Two 17 × 26 × 5 mm ball bearings sit 5 mm apart in the crank drive of a parcel robot, and a 17 mm shaft, with a 0.5 mm chamfer on its leading end, is pressed through both after they are in their housing. This part stands between the inner rings, which measure about 19.9 mm over their shoulders, and must carry the pressing force from one to the other so that the balls do not. Around it, between the outer rings, lies a fixed ring 5 mm long with a 24.2 mm bore; the part turns with the shaft, must touch nothing that stands still, and has to be in line when the shaft arrives. Yearly need: 2,000.

A plain tube would carry the force, but it could drop sideways before the shaft arrives and block it. This spacer therefore has a collar of 23.8 mm, which lies in the fixed ring's 24.2 mm bore and keeps it within 0.2 mm of centre. That is 0.1 mm more than the bore's play around the shaft, and the shaft's 0.5 mm chamfer lifts the spacer over the difference. Once the shaft is through, the shaft takes over and the collar runs free.

The end faces are only 19.5 mm across, so they press on the inner rings alone. The collar stops 0.8 mm short of each end and stays off the outer rings.

The length is 5 mm, equal to the fixed ring, so both pairs of rings stand at the same distance. The bore is 17.2 mm and slides over the shaft.

It is turned from aluminium bar, since all its surfaces are round.

The part in build123d (millimetres):

```python
"""Crank shaft spacer."""

from build123d import *

SPACER_L = 5
CRANK_BEARING = (17, 26, 5)
CRANK_NECK_D = 19.5
CRANK_SPACER_BORE = 24.2
ON_BASE = (Align.CENTER, Align.CENTER, Align.MIN)
COLLAR_FROM = 0.8
bearing = CRANK_BEARING
neck_d = CRANK_NECK_D
room_d = CRANK_SPACER_BORE

with BuildPart() as spacer:
    Cylinder(neck_d / 2, SPACER_L, align=ON_BASE)
    with Locations((0, 0, COLLAR_FROM)):
        Cylinder(room_d / 2 - 0.2, SPACER_L - 2 * COLLAR_FROM, align=ON_BASE)
    Hole(bearing[0] / 2 + 0.1)

result = spacer.part
```
